- Purpose: shield the loop of cable that rises out of a robot's turning turret from chips, coolant splash and knocks. Fitters must be able to lift the shield off without undoing a cable.
- Datum: the turret's upright axis and the base's foot; x forward, y left, z up.
- Fixing places: a flat on the turret at y −55 facing right, with M6 threads at x −22 and 20, z 369; a bracket face at x −111.5 facing rear, with M6 nuts at y 8 and 28, z 446.
- The 22 mm bundle peaks with its centre at x −42, y −18, z 532. It comes down past x −86, y −35, z 400 and leaves to the right, below z 430.
- The shoulder casting closes the front from about x 40, but it is rounded: at z 558 it lies at x 44 on the right and x 55 on the left. A plate closes the left at y 46, and ends at x −74 toward the rear.
- A rubber buffer on the swinging arm passes on the right, in the plane y −64.
- The buffer's cast stop lug also stands on the right, with its near face at y −59. It reaches back to x −38, between z 400 and 464.
- No load but hands. 2,000 a year.

Neighbours close most of the front and the left, so the hood is drawn with only a right side, a top, a slope and a rear wall with a lip. All of them come from one blank of 1.5 mm DC01, laser-cut, folded four times, tumbled and powder-coated.

The right side lies on the turret's flat, and its outer face is at y −56.5. That leaves 7.5 mm to the passing buffer and only 2.5 mm to the stop lug, which is why this side is a plain sheet with no rib or flange outward.

The top's underside is at z 557.5, about 14 mm over the bundle. It reaches left to y 42.5, short of the plate at 46, and the slope to y 40. Just beyond their bends from the right side the three walls widen, so that the seams between them narrow to about 1 mm without welding.

Behind x −60 the side stops at z 432, and the harness leaves through this step. The rear wall runs on down to z 386 to cover the gap from behind. With the bottom open, four screws free the hood and it lifts straight off.

Behind the plate's edge at x −74, a plain rear wall would leave the left open to chips and coolant, 37 mm wide and 118 to 160 mm high, beside the descending bundle. So a lip is folded forward from its left edge to x −66. It laps the plate by 8 mm, and by 2 mm at the plate's foot, which is cut back to x −68. Its outer face at y 43 stays 3 mm clear of the plate. Its upper edge follows the slope and lies 1.5 mm outside the slope's left edge. The lip is folded first and the rear wall last, and so the lip swings in past that edge without touching it.

In front, a top that ended square at x 34 would leave a slot of 10 to 21 mm to the rounded casting. Its front edge runs on to x 41 on the right and x 52 on the left, which leaves 3 to 4 mm. A right side that ended at x 32 all the way up would leave an upright slot of 8 to 12 mm above z 383; the stop lug covers only part of it. From z 388 up, that edge runs on to x 36, and from z 530 it leans forward to x 39 at the top bend, which leaves 3 to 5 mm. Lower down it stays at x 32, as the turret's flat ends at x 36; a gap 8 mm wide and 5 mm high remains there, just above z 383. The casting falls away upward, so these edges don't hinder the lifting.

CAD program (CadQuery, mm):

```python
"""Cable hood."""

import cadquery as cq

CLEARANCE = {6: 6.6}


def plate(corners, t):
    """A flat sheet from corners (u, v, radius)."""
    body = cq.Workplane("XY").polyline([c[:2] for c in corners]).close().extrude(t)
    for u, v, *r in corners:
        if any(r):
            body = body.edges(cq.selectors.NearestToPointSelector((u, v, t / 2))).fillet(r[0])
    return body


def fold_edge(corners, k):
    """The fold's frame in its leaf, y outward, and its width."""
    p, q = (cq.Vector(*corners[i % len(corners)][:2]) for i in (k, k + 1))
    return cq.Location(cq.Plane(q, p - q, cq.Vector(0, 0, 1))), (p - q).Length


def fold_up(place, t, corners, folds=()):
    """A leaf and all that is folded down from it; the inner radius is one thickness."""
    body = cq.Workplane(obj=plate(corners, t).val().moved(place))
    for k, child_corners, child_folds in folds:
        edge, width = fold_edge(corners, k)
        bend = cq.Workplane("XZ").rect(width, t, centered=False).revolve(90, (width, -t, 0), (0, -t, 0))
        body = body.union(cq.Workplane(obj=bend.val().moved(place * edge)))
        turn = cq.Location((0, t, -t), (1, 0, 0), -90)
        body = body.union(fold_up(place * edge * turn, t, child_corners, child_folds))
    return body


HOOD_Y, HOOD_REAR, HOOD_T = -55, -110, 1.5
HOOD_BOLTS = [(x, 369) for x in (-22, 20)]
HOOD_REAR_BOLTS = [(y, 446) for y in (8, 28)]
HOOD_SIDE = [(-60, 361, 4), (32, 361, 4), (32, 384, 2), (36, 388, 2), (36, 530), (39, 556),  # its front edge follows the casting
             (-62, 556), (-65, 554), (-108, 505), (HOOD_REAR, 502), (HOOD_REAR, 432), (-60, 432, 14)]
HOOD_LIP = [(0, 0), (118, 0), (171, 44, 1), (0, 44, 1)]  # on the rear wall's whole left edge; it rises with the slope, just outside it


def hood_wall(k, before, after, length=96, lean=0, lip=None):
    """The fold on an edge of the hood's side; beyond the bend the wall widens at both ends, to narrow the seams to about 1 mm.
    Its first end may lean out further toward the left, and its left edge may carry a lip."""
    width = fold_edge(HOOD_SIDE, k)[1]
    r = 0 if lip else 1  # a fold takes the whole edge
    corners = [(0, 0), (width, 0), (width, 1.5, 0.5), (width + before, 1.5), (width + before + lean, length, r),
               (-after, length, r), (-after, 1.5), (0, 1.5, 0.5)]
    return k, corners, [(4, lip, ())] if lip else []


HOOD_WALLS = [
    hood_wall(5, 2, 2.4, lean=11),
    hood_wall(7, 2, 2, 93.5),
    hood_wall(9, 2, 46, 93.5, lip=HOOD_LIP),
]
side_plane = cq.Plane((0, HOOD_Y, 0), (1, 0, 0), (0, -1, 0))

side_holes = (
    cq.Workplane(side_plane)
    .pushPoints(HOOD_BOLTS)
    .circle(CLEARANCE[6] / 2)
    .extrude(2 * HOOD_T, both=True)
)
rear_holes = (
    cq.Workplane("YZ", origin=(HOOD_REAR - HOOD_T, 0, 0))
    .pushPoints(HOOD_REAR_BOLTS)
    .circle(CLEARANCE[6] / 2)
    .extrude(2 * HOOD_T, both=True)
)

result = fold_up(cq.Location(side_plane), HOOD_T, HOOD_SIDE, HOOD_WALLS).cut(side_holes).cut(rear_holes)
```
